- Brings the tool-turning drive through a hollow shaft to a bevel gear in a robot's wrist.
- Datum: the point where the bevel gears' axes cross. "Behind" is toward the motor.
- Drive: hexagon socket, 8 mm across flats, 12 mm deep, mouth 199 mm behind. The joint closes unseen.
- Bearing 10 × 15 × 4 mm, 194 to 190 mm behind; the shaft must slide in it.
- Seal lip for a 10 mm shaft, 189.5 to 186.5 mm behind.
- The hollow shaft's bore is 13 mm, from there to 27 mm behind.
- Gear: bore 10 mm, 17 to 32 mm ahead, with a 3 mm cross pin at 26.5 mm.
- Bearing 10 × 22 × 6 mm, 32 to 38 mm ahead; it locates the shaft.
- 2 N m peak, about 5,200 rpm, in fluid grease up to 85 °C.
- Yearly need: 200.

A long thin shaft at 5,200 rpm must stay clear of whirling. Bright bar of 11.11 mm leaves 0.9 mm all round in the 13 mm bore. Over the 227 mm between bearings its first critical speed is about 26,000 rpm, five times the running speed. The bar keeps its drawn surface; only the ends are turned.

The rear seat is 9.99 mm, so it slides in its bearing, and the front one is 10.01 mm, so bearing and gear sit tight. A cross hole takes the gear's pin.

42CrMo4 is chosen because the seal's track can be induction-hardened; both ends are then ground. The hexagon is milled to 7.98 mm, which leaves 0.02 mm of play in its socket. A long cone at its tip finds the socket when nobody can see it.

CAD program (CadQuery, mm):

```python
"""A6 wrist shaft."""

import math
import cadquery as cq

EDGE = 0.5
TIGHT = 0.01
SLIP = 0.02

BEARINGS = {"6700": (10, 15, 4), "6900": (10, 22, 6)}
STUB_SEAL = (10, 14, 3)


def journal(name):
    return BEARINGS[name][0] + TIGHT


BELT_PITCH = 5
WRIST_TEETH = 32
A5_BELT = 510
A6_BELT = 490
TAKE_UP = 10
A5_APEX = -(A5_BELT - TAKE_UP - WRIST_TEETH * BELT_PITCH) / 2
A6_APEX = -(A6_BELT - TAKE_UP - WRIST_TEETH * BELT_PITCH) / 2
GEAR_BACK = 32

HEXAGON, SOCKET = 8, 12
GEAR_TEETH = 20
GEAR_PHASE = 180 / GEAR_TEETH
GEAR_DISH = 17
GEAR_PIN = 26.5
WRIST_SHAFT = 10
CROSS_PIN = 3
SLIDING_END = WRIST_SHAFT - SLIP / 2
HEX_PLAY, PINION_END = SLIP, -184  # the hexagons go together with MoS2 paste
STUB_SEAL_Z = PINION_END + BEARINGS["6700"][2] + 0.5
A6_STUB_END, A6_STUB_SHOULDER = -210, STUB_SEAL_Z + STUB_SEAL[2] + 1.5 + A5_APEX - A6_APEX
A6_STUB_TRACK = A6_STUB_END + SOCKET + 2  # it slides through the seal and the 6700; the 6900 places the shaft
A6_STUB_TOP = GEAR_BACK + BEARINGS["6900"][2]
A6_STUB_FLATS = HEXAGON - HEX_PLAY

tip, lead = 9.4 / 2, 1.4
sliding, body, seat = SLIDING_END / 2, 11.112 / 2, journal("6900") / 2
edge = 0.2

# A turned line (radius, z) that begins with a long cone, so that it finds its socket unseen.
A6_STUB = [
    (0, A6_STUB_END),
    (tip - lead, A6_STUB_END),
    (tip, A6_STUB_END + 2 * lead),
    (tip, A6_STUB_TRACK - 1 - EDGE),
    (sliding, A6_STUB_TRACK + edge),
    (sliding, A6_STUB_SHOULDER),
    (body - edge, A6_STUB_SHOULDER),
    (body, A6_STUB_SHOULDER + edge),
    (body, GEAR_DISH - edge),
    (body - edge, GEAR_DISH),
    (seat, GEAR_DISH),
    (seat, A6_STUB_TOP - edge),
    (seat - edge, A6_STUB_TOP),
    (0, A6_STUB_TOP),
]

shaft = cq.Workplane("XZ").polyline(A6_STUB).close().revolve(360, (0, 0, 0), (0, 1, 0))

# hexagon at the sliding end
flats = (
    cq.Workplane("XY", origin=(0, 0, A6_STUB_END))
    .circle(0.7 * A6_STUB_FLATS)
    .polygon(6, A6_STUB_FLATS / math.cos(math.radians(30)))
    .extrude(SOCKET)
)

# cross pin hole for the gear
phase = math.radians(GEAR_PHASE)
pin_hole = (
    cq.Workplane(cq.Plane(origin=(0, 0, GEAR_PIN), xDir=(0, 0, 1), normal=(math.cos(phase), math.sin(phase), 0)))
    .circle(CROSS_PIN / 2)
    .extrude(WRIST_SHAFT, both=True)
)

result = shaft.cut(flats).cut(pin_hole)
```
